A drone's camera rolls on a tiny motor inside a closed barrel. Its leads must not be wound up, so something has to limit the turn to 45° each way.

- The part turns with the camera, between motor face and camera board.
- Motor face: 19 mm across, M1.6 threads at ±6.3 mm, 2.6 mm deep.
- Camera board: 17.2 mm across, 1 mm thick. Its M1.6 × 4 screws pass through this part.
- Fixed frame: two edges parallel to the roll axis, 11 mm to each side and 7.5 mm below it.
- The barrel's wall is 15.8 mm below the axis but only 12.3 mm above it.
- Motor torque: 0.01 N m at most.

Quantity: 500 a year.

The two frame edges can serve as stops, so all that is missing is an ear to meet them. It points down, where the barrel has room: 14.5 mm long, it clears the wall by 1.2 mm as it turns.

Its width sets the angle. The edges lie √(11² + 7.5²) = 13.3 mm from the axis, at 55.7° from straight down. To stop at 45°, the ear's side must lead its middle by 10.7°, so it is 2 × 13.3 × sin 10.7° = 4.95 mm wide. The force there is only 0.01 N m / 13.3 mm = 0.75 N.

Thin sheet is enough, then. The part is laser cut from 0.91 mm 5052-H32 and stays flat. The screws keep 4 - 1 - 0.91 = 2.1 mm of thread in the motor without reaching the bottom. The rest is a 17.2 mm disc to match the camera board, with two 1.8 mm holes. The ear's corners are rounded to 0.8 mm.

CAD program (CadQuery, mm):

```python
"""Roll stop."""

from math import atan2, hypot, radians, sin
import cadquery as cq

CLEAR = {1.6: 1.8, 2: 2.2, 2.2: 2.4, 2.5: 2.7, 3: 3.2}  # screw: clearance hole
HEAD_L = 34
CARRIER_H = 15
CHEEKS = (6, 4.5)
ROLL_FACE = [(-6.3, 0), (6.3, 0)]
ROLL_STOP, ROLL_PLATE_T, CAMERA_D, EAR_L, CHEEK_EDGE = 45, 0.91, 17.2, 14.5, (HEAD_L / 2 - CHEEKS[0], CARRIER_H / 2)
EAR_W = 2 * hypot(*CHEEK_EDGE) * sin(atan2(*CHEEK_EDGE) - radians(ROLL_STOP))

ear = cq.Workplane("XY").center(0, -EAR_L / 2).rect(EAR_W, EAR_L).extrude(ROLL_PLATE_T)

plate = (
    cq.Workplane("XY")
    .circle(CAMERA_D / 2)
    .extrude(ROLL_PLATE_T)
    .union(ear)
    .edges("|Z")
    .filter(lambda e: e.Center().y < -1)
    .fillet(0.8)
    .faces(">Z")
    .workplane(origin=(0, 0, 0))
    .pushPoints(ROLL_FACE)
    .hole(CLEAR[1.6])
)

result = plate
```
